A small water pump in a toy has a hard plunger that runs free in its bore, and this part makes the seal. The datum is the plunger's lower end. Above it the plunger is 5.7 mm across with a 3.4 mm hollow, and two opposite windows, 2.4 mm wide, open into the hollow from 2.5 to 4.7 mm up. The bore is 6 mm. Below, at the bottom of the stroke, an outlet port starts 5 mm from the plunger's end. The stroke is 7 mm, 18 times a second, in water or dry with silicone grease. Pressure from below reaches 2 bar; suction can pull with up to 2.8 N. Drag should stay below 1 N, since the motor is weak. It is fitted by hand, 100,000 times a year.

The motor can spare little for friction, so I use a thin soft cup in place of a solid ring. It is moulded in TPE of about 70 Shore A.

The skirt is 6.4 mm across as moulded, so the bore squeezes it by 0.2 mm a side. Only a band 0.5 mm long has the full diameter, and the skirt wall is 0.7 mm; I estimate 0.5 N of drag, to be tested. The cup opens downward, so delivery pressure pushes it harder against the bore just when it has to seal. At 4 mm long it stays 1 mm clear of the port.

A 3.6 mm plug presses into the 3.4 mm hollow. Friction alone might let go under suction, so two barbs, 2.2 mm wide, spring out 0.5 mm into the windows. They slope on the upper side to go in by hand and are square below to hold.

CAD program (CadQuery, mm):

```python
"""Piston lip."""

import cadquery as cq

PLUNGER_OD = 5.7
PLUNGER_BORE = 3.4
LIP_D, LIP_T, LIP_L, LIP_PLUG = 6.4, 0.7, 4, (3.6, 4.5)  # the piston's sealing lip: 70 Shore A, silicone greased, drawn as moulded; it presses with 2.2 N and drags with 0.5
LIP_BARB, LIP_BARB_W, LIP_BARB_Z = 0.5, 2.2, 2.5  # two barbs catch in the plunger's windows and hold the lip against suction


def make_piston_lip():
    """A soft cup that seals in the bore and plugs the hollow plunger; z = 0 is the plunger's end"""
    r, plug = LIP_D / 2, LIP_PLUG[0] / 2
    lip = (
        cq.Workplane("XZ")
        .polyline([
            (0, LIP_PLUG[1]), (plug - 0.4, LIP_PLUG[1]), (plug, LIP_PLUG[1] - 0.6), (plug, 0),
            (PLUNGER_OD / 2 - 0.1, 0), (r, 0.9 - LIP_L), (r, 0.4 - LIP_L), (r - 0.3, -LIP_L), (r - LIP_T, -LIP_L),
            (r - LIP_T, 0.9 - LIP_L), (PLUNGER_OD / 2 - LIP_T, -1), (0, -1),
        ])
        .close()
        .revolve(360, (0, 0), (0, 1))
    )
    out = PLUNGER_BORE / 2 + LIP_BARB
    half = [(out, LIP_BARB_Z), (out, LIP_BARB_Z + 0.5), (plug - 0.9, LIP_PLUG[1] - 0.1)]
    barbs = (
        cq.Workplane("YZ")
        .polyline(half + [(-y, z) for y, z in half[::-1]])
        .close()
        .extrude(LIP_BARB_W / 2, both=True)
    )
    return lip.union(barbs)


result = make_piston_lip()
```
